Seen by the seated operator, this part closes the front of a keyboard drawer, flush with the cabinet's face, in an opening 650 mm wide; 120 a year are made. Its tray is 630 mm wide, with a flat underside 52.5 mm below the opening's top edge, a front edge 3 mm behind the cabinet's face and sides 42 mm high. Hands pull the drawer by a finger pocket in the tray's underside, whose rim starts 17 mm behind the cabinet's face, against detents of 16 N in all and brush along its top edge, and at least 580 mm of knee height above the room's floor must stay free below, where the opening's top edge is at 710 mm.

The front has to cover the tray's open end, hold on to it, and be pleasant to touch. A channel bent from 1.5 mm DC01 does all three with two bends: 645 mm long, 50 mm high, with 15 mm lips pointing back.

The lower lip carries the tray. The tray's edge starts 3 mm behind the face, just where the bend ends, so 12 mm of flat overlap remains for spot welds and no weld shows in front. The upper lip gives the hand a rounded edge of 3 mm radius instead of a cut one, and stiffens the long face. It passes 5 mm over the tray's sides.

In the opening there are 2.5 mm free at each end and 4 mm above, so the drawer doesn't scrape if the cabinet is slightly out of square. The lower edge is 656 mm above the floor, 76 mm more than the knees need. It is powder coated together with the tray.

The model, in FreeCAD:

```python
"""Drawer front. z = 0 is its lower edge, 656 mm above the floor; y = 0 is the cabinet's face, and y runs to the rear."""

import FreeCAD as App
import Part
from FreeCAD import Vector

SHEET = 1.5
BEND_R = 1.5
KNEE_W = 650
DRAWER_W = KNEE_W - 5
DRAWER_H = 50
DRAWER_LIP = 15


def rounded(inset, radius):
    """Block as wide as the drawer, set in from its front, top and bottom, with its two long front edges rounded."""
    block = Part.makeBox(DRAWER_W, DRAWER_LIP - inset, DRAWER_H - 2 * inset, Vector(-DRAWER_W / 2, inset, inset))
    edges = [e for e in block.Edges if abs(e.CenterOfMass.y - inset) < 0.01 and abs(e.Length - DRAWER_W) < 0.01]
    return block.makeFillet(radius, edges)


front = rounded(0, BEND_R + SHEET).cut(rounded(SHEET, BEND_R))

result = front
Part.show(result)
```
